The two cabinet doors meet at the truck's centreline, and each latch pulls on a small steel strike. I need the part that carries both strikes, 150 a year.

It stands on the 25 mm steel drive plate. Measure from that plate's front edge and top face. A hole in the plate starts 68 mm behind the edge. The strikes will be welded on left and right, with their screws 96 mm either side of centre, 34 mm back and 426 mm up. At that height the doors' inner skin is 21 mm back, and it leans rearward by 9.4° as it rises. The steered motor turns behind, from 108 mm back.

Assume someone tears at both doors: 500 N forward on each strike. Indoor use, dry.

The pull is forward and 426 mm up, so the part is a cantilever that needs depth fore and aft and hardly any width. One upright plate on the centreline does that and offers a flat side to each strike. I laser cut it from 12.7 mm S355 and weld it to the drive plate, also steel, so no screws are needed.

The foot is 61.7 mm deep, which fits between the plate's edge and the hole. Both doors together give 1,000 N × 426 mm = 426 N·m, or 53 MPa there. Higher up the moment shrinks, so the front edge slopes back and stays about 7 mm behind the door skin at the strikes. The top is 28 mm deep and 464 mm above the plate, which leaves metal above the strikes for their welds. The two top corners are rounded at 8 mm.

CAD program (CadQuery, mm):

```python
"""Latch post, drawn where it stands in the truck: x = 0 is the centreline, y runs rearward from the doors, z up from the floor.

The drive plate's front edge is at y = -261.7 and its top face at z = 525.85.
"""

import cadquery as cq

T13 = 12.7
T19 = 19.05
T25 = 25.4
BALLAST_Y = (-261.7, 164)
CASE_TOP = 415
LID_TOP = CASE_TOP + T19
SLEW_Z = LID_TOP + T25
SLEW_W = 40
SLEW_STEP = 4
SLEW_RECESS = 3
PLATE_UNDER = SLEW_Z + SLEW_W + SLEW_STEP - SLEW_RECESS
PLATE_TOP = PLATE_UNDER + T25


front = BALLAST_Y[0]
post = (
    cq.Workplane("YZ")
    .polyline([(front, PLATE_TOP), (-200, PLATE_TOP), (-200, 990), (-228, 990), (-238, 925), (front, 740)])
    .close()
    .extrude(T13 / 2, both=True)
    .faces(">Z")
    .edges("|X")
    .fillet(8)
)

result = post
```
